In a robot arm's base, a bundle of twelve cables and air tubes, 17 mm across, runs up through a hollow gear shaft. This part keeps the bundle off the shaft, whose 36 mm bore turns round it at up to 4000 rpm. It is fixed to the end face of the gear housing, which has a 44 mm opening and three M3 threads, 6 mm deep, on a 50 mm circle. Measured from that face, the shaft and its pulley extend 85 mm, and the heads of the pulley's screws turn out to 89 mm; the part must shield the bundle past them. The bundle twists by up to 170° each way and slides a little, in grease. 300 are needed a year.

The bundle rubs on this part all its life, so I choose acetal, which slides well and is kind to braided sleeves. It is turned from bar, with three drilled holes.

The tube is 34 mm outside, which leaves 1 mm all round in the 36 mm shaft. Its 30 mm bore gives a 17 mm bundle plenty of room to twist, and the wall is 2 mm. Such a thin tube bends under the tool, so the bore is made while the bar is still thick, and the outside afterwards.

A flange, 58 mm across and 3 mm thick, takes the screws on their 50 mm circle and covers the housing's opening. The whole part is 97 mm long. The tube thus reaches 94 mm from the housing's face and ends 5 mm past the turning screw heads. Both mouths of the bore are chamfered by 0.5 mm.

CAD program (FreeCAD, mm):

```python
"""J1 cable sleeve, drawn upside down: z runs from the flange's free face down the tube, and the housing's end face lies at z = 3."""

import math
import FreeCAD as App
import Part
from FreeCAD import Vector

LEAD = 0.5  # lead-in chamfer
CLEAR = {3: 3.4, 4: 4.5, 5: 5.5, 6: 6.6, 8: 9}


def polar(r, angle, x=0, y=0):
    return x + r * math.cos(math.radians(angle)), y + r * math.sin(math.radians(angle))


def ring(pcd, count, start=0):
    return [polar(pcd / 2, start + 360 * k / count) for k in range(count)]


HOLLOW_32_BORE = 36
SLEEVE_SCREWS = ring(50, 3, 60)
FLANGE, THICK = 58, 3
TUBE, END = HOLLOW_32_BORE - 2, 97
BORE = 30


def turned(points):
    """A solid of revolution about the z axis, through (diameter, z)."""
    section = [Vector(d / 2, 0, z) for d, z in points]
    face = Part.Face(Part.makePolygon(section + section[:1]))
    return face.revolve(Vector(0, 0, 0), Vector(0, 0, 1), 360)


sleeve = turned([
    # outside
    (FLANGE - 2 * LEAD, 0),
    (FLANGE, LEAD),
    (FLANGE, THICK - LEAD),
    (FLANGE - 2 * LEAD, THICK),
    (TUBE, THICK),
    (TUBE, END - LEAD),
    (TUBE - 2 * LEAD, END),
    # inside
    (BORE + 2 * LEAD, END),
    (BORE, END - LEAD),
    (BORE, LEAD),
    (BORE + 2 * LEAD, 0),
])

holes = [Part.makeCylinder(CLEAR[3] / 2, THICK, Vector(x, y, 0)) for x, y in SLEEVE_SCREWS]

result = sleeve.cut(holes)
Part.show(result)
```
